Each of a small drone's four motors sits at the end of its own arm, which must be replaceable after a crash. Datum: motor axis, with distances measured inboard along the arm.

- Motor: 27 mm base, M3 threads 3.5 mm deep on a cross of 16 and 19 mm, turned 45° to the arm. Its shaft, with a 6 mm clip, stands 1.9 mm out of the base. The winding starts 4.5 mm above the base's face.
- Smaller motors with M2 screws on radii from 7.5 to 9 mm should also fit.
- Root: clamped between two plates by four M3 bolts, 9.5 mm along by 12 mm across, centred at 85 mm. The plates' edge is at 75 mm. The opposite arm begins beyond 106 mm.
- A speed controller 48 mm long, 24 mm wide and 7 mm high is taped underneath, centred at 37 mm.
- An optional leg takes M3 screws at 24 and 31 mm.
- Lift: 4.4 N at the motor.
- Twelve a year.

Stiffness decides the thickness. I use 3.2 mm woven glass-epoxy, drilled and routed. Over the free 75 mm, with a mean width of 20 mm and 20 GPa, it gives about 7.8 N/mm, so full lift bends it 0.6 mm. Half the thickness would bend eight times as far.

The arm widens from about 17 mm behind the motor to 23 mm near the root, as the bending moment grows. At the outer bolts, 353 N mm on 15.8 mm of net width is 13 MPa. It ends at 102 mm, short of its opposite.

The motor pad is 27 mm wide, like the base. Four diagonal slots take M3 screws at either 8 or 9.5 mm radius, so the motor fits both ways round, and four narrower slots take M2. A 7 mm centre hole clears the clip by 0.5 mm all round, and the shaft ends inside the arm's thickness. M3 x 6 screws engage 2.8 mm and stay clear of the winding.

The controller covers the arm from 13 to 61 mm, and with it both leg holes, so an ordinary leg, screwed on from below, would not fit. I ask the leg's designer for a flat foot 3 mm thick, tapped M3, that lies between arm and controller from 20 to 58 mm. M3 x 6 screws from above, through the arm's plain holes, then engage 2.8 mm and stop short of the controller. Under the foot and 1 mm of tape the controller hangs 11 mm below the arm, so the leg's struts must reach 15 mm below it. They pass outside the controller's 24 mm at 50 to 58 mm, because on one arm a motor lead and its connector lie beside the controller as far as 47 mm. The screw heads leave only 1.3 mm between them, so with a leg the cable tie round arm and controller moves from 27 to 37 mm.

The model, in build123d:

```python
"""Arm. Its origin is on the motor's axis, at the underside; +X points to the tip, so distances inboard are negative."""

from build123d import *

M3_CLEAR = 3.2
ARM_T = 3.2
SLOT_W = 2.2
ARM_REACH = 85
ARM_BOLT_PITCH = (9.5, 12)
ARM_OUTLINE = [(17.5, 0), (15.5, 6.5), (6, 12.5), (-8, 13.5), (-12.5, 8.3), (-90, 11.5), (-99, 6.5), (-102, 0)]
ARM_CORNER_R = 3
CLIP_HOLE_D = 7
MOTOR_CROSS = (19, 16)  # the M3 pattern of 22 mm motors
SMALL_MOTOR_SLOT = (7.5, 9)  # radii of the M2 slots for smaller motors
LEG_HOLES_X = (-24, -31)  # for the optional legs, screwed on from above because the controller lies below
MOTOR_CLOCK = 45


def grid(x_pitch, y_pitch, columns=2, rows=2):
    return [((i - (columns - 1) / 2) * x_pitch, (j - (rows - 1) / 2) * y_pitch) for i in range(columns) for j in range(rows)]


ARM_HOLES = [(x - ARM_REACH, y) for x, y in grid(*ARM_BOLT_PITCH)]


def rounded_outline(points, radius):
    with BuildSketch() as outline:
        with BuildLine():
            Polyline(*points, close=True)
        make_face()
        fillet(outline.vertices(), radius)
    return outline.sketch


corners = ARM_OUTLINE + [(x, -y) for x, y in reversed(ARM_OUTLINE[1:-1])]
with BuildPart() as arm:
    extrude(rounded_outline(corners, ARM_CORNER_R), ARM_T)
    with BuildSketch():
        Circle(CLIP_HOLE_D / 2)
        with PolarLocations(sum(MOTOR_CROSS) / 4, 4, MOTOR_CLOCK):
            SlotCenterToCenter((MOTOR_CROSS[0] - MOTOR_CROSS[1]) / 2, M3_CLEAR)
        with PolarLocations(sum(SMALL_MOTOR_SLOT) / 2, 4):
            SlotCenterToCenter(SMALL_MOTOR_SLOT[1] - SMALL_MOTOR_SLOT[0], SLOT_W)
    extrude(amount=ARM_T, mode=Mode.SUBTRACT)
    with Locations(*ARM_HOLES, *[(x, 0) for x in LEG_HOLES_X]):
        Hole(M3_CLEAR / 2)

result = arm.part
```
